Close the gap in a robot's side between its lower tote bay and the top of its upper roller deck. Totes roll out over this piece, and in again, up to 5 mm low.

Heights are from the floor; depth is measured inward from the module's side face. The end roller is 50 across, its axis at height 880 and depth 30. The deck's floor has its underside at 801.5 and an upturned edge at depth 4, up to 823. M4 nuts above the floor sit at depth 21, 225 to each side of the middle, in rail flanges that end at depth 3. The neighbouring skins end 242 to each side. Totes in the bay below reach up to 750.

People lean on it and grip its edges. It should be removable from below. 240 a year.

The top edge is the critical one. I stop it at 888, 17 under the rollers' top, so a tote that arrives low meets the turning roller and not the panel.

Fingers set that height. The roller turns down behind the edge when a tote goes out and can draw a fingertip in. An edge at 893 would still pass under the low totes, but it would stand 5.4 from the roller. At 888 the gap is 3.6, too narrow for a finger, and low totes gain another 5.

The section is a plain angle of DC01, laser-cut, bent once and painted. The face is 89 high. A 32 flange lies under the deck's floor, with two 4.5 holes for screws from below. Its underside, at 799, leaves 49 over the totes in the bay. The laser leaves the cut edges sharp; since people grip them, they are broken by 0.3 all round the outline before painting.

The roller turns close behind the face, so a stiffening return along the top would have only some 4 mm before it touched. Thickness does the work here: 2.5 mm sheet bends 4.6 times less than 1.5 mm under the same hand, and still leaves 2.5 to the roller.

A firm lean uses that up. The angle is held only near its ends and twists between them: 100 N on the middle of the top edge puts 4400 N mm into each half, which over 225 mm, with a torsion constant of 610 mm⁴, turns it by 0.02 rad. That is 1.6 mm at the roller's height, and about 2 with the bending of the face, so some 125 N lays the panel on the roller, which would wear through the paint. Before it is made, it needs a strip of polyethylene slide tape along its back, 0.5 thick and 12 wide, with its middle at height 880. The model still lacks this tape.

The length of 482 leaves 1 mm to the skin at each end.

CAD program (CadQuery, mm):

```python
"""Upper fascia. It ends 17 under the rollers' top, so a tote that comes in low meets the end roller first,
and within 4 of that roller, too near for a finger.

Its outer face is on y = 0, and y runs inward; its underside, 799 over the floor, is on z = 0.
"""

import cadquery as cq

CLEAR = {3: 3.4, 4: 4.5, 5: 5.5, 6: 6.6, 8: 9}  # clearance holes
MODULE_Y = 390
BAY_X = 242
BAY_Z1 = 799
UPPER_SILL = 888
FASCIA_SEAM = 1
EDGE_BREAK = 0.3  # on the cut edges, which people grip
UPPER_FASCIA_T = 2.5
UPPER_FASCIA_FLANGE = 32
DECK_SCREW_X = 225
FASCIA_SCREW_Y = 369
SIDES = (-1, 1)

UPPER_FASCIA_SCREWS = [(s * DECK_SCREW_X, MODULE_Y - FASCIA_SCREW_Y) for s in SIDES]
height = UPPER_SILL - BAY_Z1
t = UPPER_FASCIA_T
screws = UPPER_FASCIA_SCREWS

# The section of the bent sheet, with an inside radius of t
panel = (
    cq.Workplane("YZ")
    .moveTo(0, height)
    .lineTo(0, 2 * t)
    .tangentArcPoint((2 * t, 0), relative=False)
    .lineTo(UPPER_FASCIA_FLANGE, 0)
    .lineTo(UPPER_FASCIA_FLANGE, t)
    .lineTo(2 * t, t)
    .tangentArcPoint((t, 2 * t), relative=False)
    .lineTo(t, height)
    .close()
    .extrude(BAY_X - FASCIA_SEAM, both=True)
)

# The outline's edges, but not the lines where the bend begins
panel = panel.edges("<X or >X or >Y or >Z").chamfer(EDGE_BREAK)

panel = panel.cut(cq.Workplane("XY").pushPoints(screws).circle(CLEAR[4] / 2).extrude(t))

result = panel
```
